This hub joins a small robot motor's magnets and its brake clutch to the motor shaft. It turns at 3,000 rpm and passes 0.36 N m. Datum: the shaft's collar face, z toward the rear bearing.

Neighbours:
- Shaft, steel: seat of 18.02 mm from z = 0 to 8.9, then a ground bearing seat of 17.006 mm that must not be scratched. The hub comes on over that seat.
- Shaft's collar, 19.8 mm across, from z = −3 to 0: the hub's front end reaches round it. The front bearing and its housing end at z = −3.
- Rear bearing, 17 by 26 by 5 mm: inner ring starts at z = 17.7 and butts against the hub.
- Magnet ring: bore 26 mm, z = −2 to 7, to be bonded.
- Clutch pack on a 22 mm journal: a wave washer pushes with 40 N from z = 9.9, and a 22 by 1.2 circlip holds the pack at z = 14.7. Two plates with a flat in their bore, 10.55 mm from the axis, must turn with the hub.
- The windings leave a 37.6 mm bore.

12,000 a year. The joint gets warm.

The hub has to pass a finished bearing seat before it grips, so its bore has two sizes. The front is 18 mm, ground, and presses 0.02 mm tight on the shaft's seat. The rear is 17.2 mm and clears the bearing seat by 0.1 mm all round. Ahead of both, a recess 21 mm across and 2 mm deep clears the shaft's collar by 0.6 mm all round, and its floor stops on the collar's face. C45 expands with the steel shaft, so the press fit holds when the joint warms up.

From front to rear the outside steps through its jobs:
- a 25.9 mm seat for the magnet ring, with 0.1 mm for adhesive;
- a 30 mm flange, which stops the magnets on one side and carries the wave washer on the other;
- a 22 mm journal with the circlip's groove;
- a nose of 19.4 mm, which touches only the bearing's inner ring.

One flat, 10.5 mm from the axis, drives both clutch plates. It is no deeper than the circlip's groove, so the wall stays 1.9 mm.

All but the flat is round about one axis, so the hub is turned and the gripping bore is ground.

CAD program (CadQuery, mm):

```python
"""Small rotor hub. The shaft's collar face, the brief's datum, lies at z = 3 here."""

import cadquery as cq

LEAD_IN = 0.4
BOND = 0.1
LINING_T = 0.5
CLUTCH_T = 0.8

bottom = -47
roller = (25, 70, 10)  # crossed roller bearing
spline = (50, 6)  # circular spline
cup_l = 18.5
cup_lift = 1
bearing = (17, 26, 5)
seal = (23, 3)
stator = (50, 35, 8)
stack_z = 1.5
overhang = 0.5  # of the magnets
rotor_bore = 26
star = (48, 35, 1.3)  # tips, roots, thickness
circlip = (22, 21, 1.2)  # DIN 471: shaft, groove, thickness
brake_wave_fitted = 0.9
shield_z = 20
rear_lift = 0.7  # of the rear bearing over the shield's face

# the heights that follow from the joint's stack of parts
roller_z = bottom + 2
roller_top = roller_z + roller[2]
cup_z = roller_top + cup_lift
spline_z = cup_z + cup_l
spline_top = spline_z + spline[1]
seal_z = spline_top + 1
bearing_z = seal_z + seal[1] + 0.5
bearing_top = bearing_z + bearing[2]
stack_top = stack_z + stator[2]
circlip_z = shield_z - 2.3
star_top = circlip_z - CLUTCH_T - LINING_T
star_z = star_top - star[2]
clutch_z = star_z - LINING_T - CLUTCH_T - brake_wave_fitted  # the hub's face under the wave washer
hub_z, hub_bore = bearing_top + 3, bearing[0] + 1  # the hub sits on the shaft's collar
rear_z = shield_z + rear_lift

# From the shaft's collar to the rear bearing: the magnet ring's seat, the wave washer's face and the clutch's journal.
hole, clear, nose, seat = hub_bore / 2, bearing[0] / 2 + 0.1, bearing[0] / 2 + 1.2, (rotor_bore - BOND) / 2
flange, journal, low, magnets = rotor_bore / 2 + 2, circlip[0] / 2, bearing_top + 1, stack_top + overhang

hub = (
    cq.Workplane("XZ")
    .polyline([
        (hole, hub_z + 0.3),
        (hole + 0.3, hub_z),
        (nose + 0.8, hub_z),
        (nose + 0.8, low),
        (seat - LEAD_IN, low),
        (seat, low + LEAD_IN),
        (seat, magnets),
        (flange, magnets),
        (flange, clutch_z),
        (journal, clutch_z),
        (journal, rear_z - 0.6),
        (nose, rear_z),
        (clear + 0.2, rear_z),
        (clear, rear_z - 0.2),
        (clear, clutch_z),
        (hole, clutch_z - 0.5),
    ])
    .close()
    .revolve(360, (0, 0), (0, 1))
)

circlip_groove = (
    cq.Workplane("XY", origin=(0, 0, circlip_z - 0.1))
    .circle(circlip[0] / 2)
    .circle(circlip[1] / 2)
    .extrude(circlip[2] + 0.1)
)

# the flat that drives the clutch plates
flat = (
    cq.Workplane("XY", origin=(circlip[1] / 2, 0, clutch_z + 0.3))
    .box(2, circlip[0], rear_z, centered=(False, True, False))
)

result = hub.cut(circlip_groove).cut(flat)
```
